Some 3,000 fans a year need a plate that joins the motor to its bracket, standing upright with the shaft level, in room air of -20 to 60 °C. Measured from the shaft axis, the motor's casting lies on the wheel side with six M10 threads, 15 mm deep, on a 240 mm circle, one straight above the axis, for screws 20 mm long with washers 20 mm across and 2 mm thick; its electronics housing, 218 mm across, passes through the plate; and two upright steel bracket tubes of 18 mm diameter lie on the outer side, centred 132.5 mm left and right of the axis and straight for 72 mm above and below it. The plate carries at most 20 kg and the motor's 7.2 N·m reaction, and must connect casting and bracket electrically.

Bracket tubes of steel call for a plate that welds to them, so this is 5 mm S235, cut by laser. It is 265 mm wide, which puts its side edges under the tubes' centre lines; the welds run along about 144 mm of straight tube on each side.

The 220 mm opening passes the 218 mm housing with 1 mm all round. Six 11 mm holes on the 240 mm circle leave 4.5 mm of metal to the opening. With one hole at the top, none falls beneath a tube: the nearest washers stay 9.6 mm clear.

In shear, weight puts 196 / 6 = 33 N on each screw and the reaction 7.2 / (6 x 0.12) = 10 N. Under a 2 mm washer, the 5 mm plate leaves 13 mm of screw for the casting's threads.

The corners are cut off by 40 mm, which saves 0.13 kg where nothing is attached. The plate is powder coated after welding, with the screw seats left bare for the earth path.

The part in OpenSCAD (millimetres):

```openscad
// Motor plate.

$fn = 96;

MOTOR_PLATE = 265;
MOTOR_PLATE_T = 5;
MOTOR_CORNER = 40;
MOTOR_OPENING = 220;
MOTOR_PCD = 240;
MOTOR_SCREWS = 6;
MOTOR_HOLE = 11;
MOTOR_TURN = 30;

CORNER_R = 2;
eps = 0.1;

module chamfered_square(size, c) {
    a = size / 2;
    b = a - c;
    polygon([
        [a, -b], [a, b], [b, a], [-b, a],
        [-a, b], [-a, -b], [-b, -a], [b, -a]
    ]);
}

difference() {
    linear_extrude(MOTOR_PLATE_T)
        offset(r = CORNER_R) offset(delta = -CORNER_R)
            chamfered_square(MOTOR_PLATE, MOTOR_CORNER);

    translate([0, 0, -eps])
        cylinder(d = MOTOR_OPENING, h = MOTOR_PLATE_T + 2 * eps, $fn = 360);

    for (i = [0 : MOTOR_SCREWS - 1])
        rotate([0, 0, MOTOR_TURN + i * 360 / MOTOR_SCREWS])
            translate([MOTOR_PCD / 2, 0, -eps])
                cylinder(d = MOTOR_HOLE, h = MOTOR_PLATE_T + 2 * eps);
}
```
